Along each side of a crawler's engine bay a wall joins the bay's floor to the deck outside it, and holds up that deck with what stands on it: two full tanks on the left, the battery and the control box on the right. The floor is 1,400 mm long, and the deck's top lies 260 mm above it. Three deck brackets meet the wall's outer face at 4, 704 and 1,384 mm from its rear end, and each brings up to 0.5 kN m that bends the wall outward when the machine jolts. The bay is hot, oily and wet, and we build 120 walls a year.

The wall works as an upright cantilever: the floor holds its foot, and the brackets pull its top outward. A plain rectangle of 1,400 × 260 mm fills the height from floor to deck and gives each bracket a full-height line to be welded to.

Thickness is the real choice. If a bracket's 0.5 kN m spreads over a strip about as wide as the wall is high, the section modulus is 260 × 12² / 6 = 6,240 mm³ for 12 mm plate, and the stress is 80 MPa at the middle bracket. The rear bracket stands in line with the bay's rear wall, which is welded to the inner face here and takes the moment. The front one has no such backing, and wall on one side only: 16 mm from the end, it gets a strip of about 146 mm, which makes 3,504 mm³ and 143 MPa, under half the yield point of S355. At 6 mm it would be four times that, about 570 MPa, far beyond yield. So it is 12 mm S355, laser-cut.

There are no folds and no holes. The same blank therefore serves the left and the right side.

CAD program (FreeCAD, mm):

```python
"""Tub side.

X points forward and Y up, from the machine's origin on the ground: the wall's rear end is at X = -1050, its foot on the floor at Y = 395.
"""

import FreeCAD as App
import Part
from FreeCAD import Vector

RAIL_TOP = 380
DECK_Y = 655
REAR_X = -1050
TUB_FRONT, FLOOR_T, TUB_T = 350, 15, 12
FLOOR_Y = RAIL_TOP + FLOOR_T

side = Part.makeBox(TUB_FRONT - REAR_X, DECK_Y - FLOOR_Y, TUB_T, Vector(REAR_X, FLOOR_Y, -TUB_T / 2))

result = side
Part.show(result)
```
